- Back and sides of a box that holds a drone's battery upright.
- Datum: outer face of the back, its middle, and the bottom edge.
- Battery: 172 wide, 286 high, 80 deep, 9 kg. It comes out forwards.
- Foam: 5 mm each side, 12 mm behind and above, 25 mm in front and below. A floor takes the lowest 16 mm.
- Supports behind: four M5 bolts, 60 mm either side, at heights of 34.4 and 274.9 mm.
- Floor and roof: 4 mm rivets through both sides, 22 and 80 mm forward, at heights of 7 and 331 mm.
- Cover in front: hinged to one side with M4 screws, held at the other by two 5 mm pins. All are 104 mm forward, at heights of 60 and 280 mm.
- Load: 3 g landings, in rain.
- 120 a year.

One sheet with two bends makes the back and both sides, with no seam behind the battery. At 120 a year I cut and bend it from 1.5 mm 5052-H32, which bends to a 1.5 mm inside radius without cracking, and anodise it.

The outside is 184 mm wide. That leaves 181 mm inside for 182 mm of battery and foam, so the sides grip lightly. The height of 340 mm follows from floor, foam, battery and roof. The sides are 112 mm deep at the hinge, to clear its knuckles, and 113.5 mm at the pins.

Every hole in one side has its twin in the other. The 5.4 mm holes serve twice: on the hinge side they take clinch nuts for its M4 screws, and opposite they catch the cover's 5 mm pins. The back has only four 5.5 mm bolt holes.

The model, in CadQuery:

```python
"""Box shell."""

import math
import cadquery as cq

CLEAR = {3: 3.4, 4: 4.5, 5: 5.5, 6: 6.6}    # clearance holes
SKID_Z = 17
LEAN = 16
RAIL_D = 20
RAIL_S = 303
RAIL_OFF = 25
RING_S = 570
SIN, COS = math.sin(math.radians(LEAN)), math.cos(math.radians(LEAN))
RAIL_Z = SKID_Z + RAIL_S * COS - RAIL_OFF * SIN
SADDLE_T = 3
SIDE_Z = RAIL_Z + RAIL_D + SADDLE_T
STRIP_Z = SKID_Z + RING_S * COS
BOX_D = 117
BOX_W = 184
BOX_Z0 = 290
BOX_H = 340
BOX_T = 1.5
BOX_BOLT_Y = 60
SHELF_H = 16
SHELF_RIVETS = (22, 80)
COVER_SCREW = 13
COVER_SCREW_ZS = (60, 280)
LEAF_T = 1.5
LEAF_PIN_D = 3
KNUCKLE_ROOM = 0.5
CLINCH_HOLE = 5.4

KNUCKLE_R = LEAF_PIN_D / 2 + LEAF_T
KNUCKLE_X = BOX_D + LEAF_T - KNUCKLE_R
HINGE_END = KNUCKLE_X - KNUCKLE_R - KNUCKLE_ROOM
COVER_END = BOX_D - BOX_T - 2
RIVET_Z = 7
RIVET_HOLE = 4.2
SHELF_ZS = (0, BOX_H - SHELF_H)
BOX_BOLTS = [(y, z - BOX_Z0) for z in (SIDE_Z, STRIP_Z) for y in (-BOX_BOLT_Y, BOX_BOLT_Y)]
RIVETS = [(x, z + RIVET_Z) for x in SHELF_RIVETS for z in SHELF_ZS]
COVER_SCREWS = [(BOX_D - COVER_SCREW, z) for z in COVER_SCREW_ZS]

# bent sheet, open towards +x
outer, inner = BOX_W / 2, BOX_W / 2 - BOX_T
shell = (
    cq.Workplane("XY")
    .polyline([
        (HINGE_END, -outer), (0, -outer), (0, outer), (COVER_END, outer),
        (COVER_END, inner), (BOX_T, inner), (BOX_T, -inner), (HINGE_END, -inner),
    ])
    .close()
    .extrude(BOX_H)
    .edges("|Z").edges(">>X[1]").fillet(BOX_T)
    .edges("|Z").edges("<X").fillet(2 * BOX_T)
)

# bolt holes in the back
shell = shell.cut(
    cq.Workplane("YZ").pushPoints(BOX_BOLTS).circle(CLEAR[5] / 2).extrude(BOX_T)
)

# rivet and cover screw holes through both sides
for points, d in ((RIVETS, RIVET_HOLE), (COVER_SCREWS, CLINCH_HOLE)):
    shell = shell.cut(
        cq.Workplane("XZ").pushPoints(points).circle(d / 2).extrude(BOX_W, both=True)
    )

result = shell
```
